The part leads water to and past an axial impeller in a pool robot, then up to the outlet. Heights are from its seat, on the pump axis.
- Seat: four posts 7 mm across at (±46, ±20) mm, for 3.5 mm screws. Water comes in from the sides through the 19.5 mm gap below.
- Impeller: 59 mm across, hub 13 mm, blades from 6 to 20.5 mm, 2,800 rpm.
- Outlet sleeve in the outer shell: 67.2 mm bore at its upper end, reaching from 30 to 40 mm. The shell may sit 0.3 mm off centre.
- Above 40 mm the water goes on through a 62 mm opening.
- Flow about 15 m³/h, chlorinated water, some sand.

Water turns from sideways to upward just below the blades, and a sharp edge there would starve their tips. The duct therefore starts as a bell mouth, 72 mm across, which closes to 62.6 mm within 7 mm of height and reaches 62 mm at the top.

The blades clear the wall by about 1.7 mm, and by 2.2 mm at their lowest edge. That lets sand through and allows for moulding scatter.

The upper end is 66.1 mm outside, which leaves 0.55 mm all round in the sleeve. The shell can therefore sit 0.3 mm off centre without touching.

A foot plate of 104 × 52 × 2.5 mm reaches the four posts. The load is only water pressure, so ABS with a wall of about 2 mm is enough. The bell mouth thickens to about 3.2 mm; it sets the cooling time and may sink a little, which does no harm there. It is injection moulded, parted at the foot.

The model, in CadQuery:

```python
"""Pump duct. A bell mouth leads the water to the impeller. Z points up, and is 150 at the seat."""

import cadquery as cq

THIN = 2.5
DRAFT = 0.6
CHANNEL_Z = 190
DUCT_POSTS = (46, 20)
DUCT_D = 62
DUCT_Z = 150


def turned(points):
    """A revolve of (radius, height) points about Z."""
    return cq.Workplane("XZ").polyline(points).close().revolve(360, (0, 0, 0), (0, 1, 0))


r, top = DUCT_D / 2, CHANNEL_Z
seat = cq.Workplane("XY", origin=(0, 0, DUCT_Z))

outline = cq.Sketch().rect(2 * DUCT_POSTS[0] + 12, 2 * DUCT_POSTS[1] + 12).vertices().fillet(6)
plate = seat.placeSketch(outline).extrude(THIN, taper=DRAFT)
bell = turned([(0, DUCT_Z), (r + 7, DUCT_Z), (r + 6.9, DUCT_Z + THIN), (r + 2.4, DUCT_Z + 7), (r + 2.05, top - 0.6), (r + 1.5, top), (0, top)])
bore = turned([(0, DUCT_Z), (r + 5, DUCT_Z), (r + 1.8, DUCT_Z + 3), (r + 0.3, DUCT_Z + 7), (r, top), (0, top)])
holes = seat.rarray(2 * DUCT_POSTS[0], 2 * DUCT_POSTS[1], 2, 2).circle(3.9 / 2).extrude(THIN, taper=-1)

result = plate.union(bell).cut(bore).cut(holes)
```
